This housing protects the satellite board and inertial unit on a drone's scanner, and takes the plugs from the aircraft.

Datum: the carrier plate's outer face, at its centre; x across, y down, z away from the plate.
- Plate: 150 x 120 mm, with 28 mm corners.
- Board: 67 x 60 x 15 mm at x -28. Inertial unit: 43 x 47 x 22 at x 40. Leads plug into their tops.
- Four M3 standoffs, 4.2 mm across, rise 5.5 mm at x ±38, y ±54. M3 x 8 screws come from outside.
- Three M12 panel sockets, reaching 12 mm in from the wall's outer face: one in the side at x -75, two facing away from the plate. A 6.35 mm aerial jack also goes in that side.
- Plugs are changed by hand, outdoors in light rain.
- It may not reach lower than y 65.
- 40 a year, as light as possible.

It is a deep box with sockets in two directions, needed 40 times a year, so I print it in ASA. It stands on its closed end, which gives the socket face a flat bed.

The outline follows the plate. The depth of 60 mm comes from the inside: sockets in the end wall reach back to z 48, which leaves 26 mm over the inertial unit for leads to bend. Walls are 1.2 mm, but only 0.87 mm along the closed end's edge, where the outside is rounded by 2 mm and the inside is sharp.

Four 10 mm bosses run the full depth and stiffen the walls. Each has a 4.5 mm pocket that drops over a standoff and locates the cover. A 6.5 mm well lets a short M3 x 8 screw sit near the plate, on 2 mm of plastic, instead of clamping through 60 mm. With an open hole, that seat would start in the air when printed, 1.55 mm out all round over the well. So a 0.3 mm skin closes the screw's hole there, and is drilled out to 3.4 mm after printing.

Socket holes are 12.3 mm: one in the side at z 44, above the board, and two in the end. The aerial jack's hole is 6.65 mm, at z 24.

Set bare on the plate, the cover wouldn't keep rain out: water would pass under its rim, and under its bosses from the screw wells, which open outward. So I fit it with a bead of neutral-cure silicone round the rim, round the ends of the four bosses and under the aerial jack's nut. The bead on the plate is renewed whenever the cover comes off.

The plate has two slots of 56 x 18 mm that open to the scanner behind it, so water that creeps in behind the plate would still get inside. I ask the plate's designer for a 1 mm bead of the same silicone round the plate's edge, where it meets the scanner.

The model, in OpenSCAD:

```openscad
// Position cover. Every lead from the aircraft plugs into its outside. Four standoffs of the plate locate it.

$fn = 192;
eps = 0.01;

TUBE_PLAY = 0.3;
SMA_D = 6.35;
JACK_HOLE = SMA_D + 0.3;
PANEL_D = 12;
SCANNER_CORNER = 22;
BACK_PLATE_THICK = 2.5;
BACK_COVER_DEEP = 60;
BACK_COVER_WALL = 1.2;
BACK_SIZE = [150, 120];
BACK_COVER_SCREWS = [76, 108];
BACK_BOSS = [10, 6.5, 7.8];  // boss diameter, well diameter, height of the well's floor
BACK_STANDOFF = 8;
BACK_SKIN = 0.3;  // closes each screw's hole at its well for printing, and is drilled out to 3.4 afterwards
// y and z of the two in the side, then x and y of the two in the closed end
SUPPLY_INLET = [-18, 44];
COAX_INLET = [-18, 24];
BAR_INLET = [12, -32];
LINK_INLET = [36, -32];
CLEAR = 3.4;  // M3
STANDOFF_D = 4.2;  // outside of the plate's standoffs
EDGE_R = 2;  // round of the closed end's rim

function corners(size) = [for (sx = [-1, 1], sy = [-1, 1]) [sx * size[0] / 2, sy * size[1] / 2]];

BACK_COVER_POINTS = corners(BACK_COVER_SCREWS);

w = BACK_COVER_WALL;
deep = BACK_COVER_DEEP;
boss = BACK_BOSS[0];
well = BACK_BOSS[1];
floor_z = BACK_BOSS[2];

// Round bosses along z.
module rods(d, z0, z1, spots = [[0, 0]]) {
    for (p = spots)
        translate([p[0], p[1], z0])
            cylinder(d = d, h = z1 - z0);
}

module rounded_rectangle(size, r) {
    offset(r = r)
        square([size[0] - 2 * r, size[1] - 2 * r], center = true);
}

// Block with rounded corners and a rounded top rim.
module outside(size, r, h, edge) {
    hull()
        for (p = corners([size[0] - 2 * r, size[1] - 2 * r]))
            translate([p[0], p[1], 0])
                rotate_extrude()
                    polygon(concat(
                        [[0, 0], [r, 0]],
                        [for (a = [0:5:90]) [r - edge + edge * cos(a), h - edge + edge * sin(a)]],
                        [[0, h]]
                    ));
}

difference() {
    union() {
        difference() {
            outside(BACK_SIZE, SCANNER_CORNER + 6, deep, EDGE_R);
            translate([0, 0, -eps])
                linear_extrude(deep - w + eps)
                    rounded_rectangle([BACK_SIZE[0] - 2 * w, BACK_SIZE[1] - 2 * w], SCANNER_CORNER + 6 - w);
        }
        // the bosses run slightly into the closed end
        rods(boss, 0, deep - w + eps, BACK_COVER_POINTS);
    }
    rods(STANDOFF_D + TUBE_PLAY, -eps, BACK_STANDOFF - BACK_PLATE_THICK + TUBE_PLAY, BACK_COVER_POINTS);
    rods(CLEAR, -eps, floor_z - BACK_SKIN, BACK_COVER_POINTS);
    rods(well, floor_z, deep + eps, BACK_COVER_POINTS);
    rotate([90, 0, 90]) {
        rods(PANEL_D + TUBE_PLAY, -BACK_SIZE[0], 0, [SUPPLY_INLET]);
        rods(JACK_HOLE, -BACK_SIZE[0], 0, [COAX_INLET]);
    }
    rods(PANEL_D + TUBE_PLAY, deep - w - eps, deep + eps, [BAR_INLET, LINK_INLET]);
}
```
